The first bone of a see-through robot finger, between two air-driven joints. Datum: palm face, mid-width, first joint plane; mm.
- Hinge pins at 0 and 41, 0.775 above the palm face. Metal curls round them reach 1.6 to each side and 2.4 up.
- Hinge strip on the palm face, M1.6 screws at (4.475, ±5), (11.5, −5), (29.5, 5), (36.525, ±5).
- At each joint an 11.2 corrugated tube, axis 9.2 up; its 5.2 plug seats 14 inside the joint plane. Air at 4.1 bar must pass through to the next tube.
- A 0.5 wire stirrup runs from each pin to the tube, legs at ±3.8.
- Band posts, M1.6, seated at ±8, 10.5 from each joint and 15.1 up.
- A 6 wide sensor film and thin wires lie under the strip; the wires cross both joints.
- Travel 0 to 90°; this part stops it at 0°.
- 15 a year.

Fifteen pieces a year don't pay for a mould, and they must be clear, so each is milled from polycarbonate. The body is 16 mm wide and 17 mm deep.

An 11.5 mm bore enters each end for 14 mm and leaves 2.25 mm of wall at the flanks. A 5 mm hole joins the two bores: it carries the air, and its ends squeeze the plugs tight. Funnel mouths lead the folds back in as the joint straightens.

Below the tube's axis the end faces are square and butt against the next piece, which is the stop at 0°. Above it they lean back 1.2 mm. A rebate 1.8 mm deep clears the metal curls, and shallow slots clear the stirrup's legs.

The film and wires get a groove 6.35 mm wide and 2.5 mm deep along the palm face, with almost 1 mm of plastic left under the bores. The post holes pass over the bores, where these curve away.

CAD program (FreeCAD, mm):

```python
"""Long segment. The origin is on its back, mid-width, in the first joint plane; z points out of the back, so the brief's palm face lies at z = -17."""

import math
import FreeCAD as App
import Part
from FreeCAD import Vector

WIDTH, DEPTH = 16, 17
LONG = 41
BEVEL = 1.2  # each end leans back above the bellows' axis; below it the segments butt, and stop the joint
AXIS_Z = -7.8  # axis of the bellows
BORE, BORE_DEEP, LEAD_IN = 11.5, 14, 0.4
MOUTH_DEEP, MOUTH_ANGLE, MOUTH_R = 1, 30, 7.6  # the funnel that leads the folds back into a bore
SEAT = 5  # reamed seat of a stem
POST_X, POST_Z = 10.5, -1.9
CURL = 90  # the travel of each joint of a digit, from stop to stop
STRIP_T = 0.76
FORK_EYE = 1.55
FORK_GAP = 8.3
PIN_Z, STRIP_Z = FORK_EYE / 2 - DEPTH, -DEPTH - STRIP_T
STOP_HEAD, STOP_HEAD_H, STOP_EDGE = 3, 1.6, 0.16  # the head of a stop screw, ISO 4762 M1.6, and its chamfer
HINGE_SCREW_X = (PIN_Z - STRIP_Z + STOP_HEAD_H - STOP_EDGE) * math.tan(math.radians(CURL / 2)) + STOP_HEAD / 2  # from the pin to a stop screw
HINGE_SCREW_Y, LONE_SCREW_X = 5, 11.5
REBATE_L, REBATE_H, END_CUT_W = 1.8, 2.5, 3.175  # room for the curls in each end face
BAIL_ROOM = 0.4
GROOVE_W, GROOVE_DEEP = 6.35, REBATE_H  # under each strip, for a film's free end and the slack of a lead
M1_6 = (1.6, 0.35, 1.25, 3.8, 4.4)


def stop_screws(way, x=0):
    return [(x + way * HINGE_SCREW_X, side * HINGE_SCREW_Y) for side in (1, -1)]


def leaf_screws(way, x=0):
    """A pair beside the joint at x, and a lone one further in: in one row beyond a joint, in the other before it."""
    return stop_screws(way, x) + [(x + way * LONE_SCREW_X, -way * HINGE_SCREW_Y)]


def strip_screws(length):
    return leaf_screws(1) + leaf_screws(-1, x=length)


def posts(x, way):
    """The point of each flank post's hole, and the way it is drilled."""
    return [(Vector(x + way * POST_X, side * WIDTH / 2, POST_Z), Vector(0, -side, 0)) for side in (1, -1)]


def segment_holes(length):
    under = [(Vector(x, y, -DEPTH), Vector(0, 0, 1)) for x, y in strip_screws(length)]
    return posts(0, 1) + posts(length, -1) + under


def segment_side(length):
    """A segment seen from the side: x along it, z toward its back."""
    points = [(0, -DEPTH), (length, -DEPTH), (length, AXIS_Z), (length - BEVEL, 0), (BEVEL, 0), (0, AXIS_Z)]
    points = [Vector(x, -WIDTH / 2, z) for x, z in points]
    return Part.Face(Part.makePolygon(points + points[:1]))


def tap(thread, point, direction):
    major, _, core, thread_deep, deep = thread
    return [
        Part.makeCylinder(major / 2, thread_deep, point, direction),
        Part.makeCylinder(core / 2, deep, point, direction),
    ]


def bellows_bore(x, way):
    """way is 1 in the piece beyond the joint, -1 in the piece before it."""
    inward = Vector(way, 0, 0)
    return [
        Part.makeCylinder(BORE / 2, BORE_DEEP, Vector(x, 0, AXIS_Z), inward),
        Part.makeCone((SEAT + LEAD_IN) / 2, SEAT / 2, LEAD_IN / 2, Vector(x + way * BORE_DEEP, 0, AXIS_Z), inward),
    ]


def funnel(x, way, lean=4, back=0.3):
    """The face round the bore lies back from the joint plane and leans, so the funnel is set toward the digit's back to come out even all round."""
    slope = math.tan(math.radians(MOUTH_ANGLE))
    rise = BORE / 2 * math.tan(math.radians(lean)) * slope
    deep = back + MOUTH_DEEP + BORE / 2 / slope
    return Part.makeCone(0, MOUTH_R, MOUTH_R / slope, Vector(x + way * deep, 0, AXIS_Z + rise), Vector(-way, 0, 0))


def hinge_room(x):
    """The cuts in an end face: the rebate for the curls, room for the bail's legs, and a notch where a lead crosses."""
    cuts = [
        (WIDTH, REBATE_H, REBATE_L),
        (FORK_GAP, DEPTH + AXIS_Z, BAIL_ROOM),
        (END_CUT_W, DEPTH + AXIS_Z, REBATE_L),
    ]
    return [Part.makeBox(2 * deep, wide, high, Vector(x - deep, -wide / 2, -DEPTH)) for wide, high, deep in cuts]


length = LONG

part = segment_side(length).extrude(Vector(0, WIDTH, 0))

tools = bellows_bore(0, 1) + bellows_bore(length, -1)
tools.append(Part.makeCylinder(SEAT / 2, length, Vector(0, 0, AXIS_Z), Vector(1, 0, 0)))
tools += [funnel(0, 1), funnel(length, -1)]
for x in (0, length):
    tools += hinge_room(x)
tools.append(Part.makeBox(length, GROOVE_W, GROOVE_DEEP, Vector(0, -GROOVE_W / 2, -DEPTH)))
for point, direction in segment_holes(length):
    tools += tap(M1_6, point, direction)

for tool in tools:
    part = part.cut(tool)

result = part.removeSplitter()
Part.show(result)
```
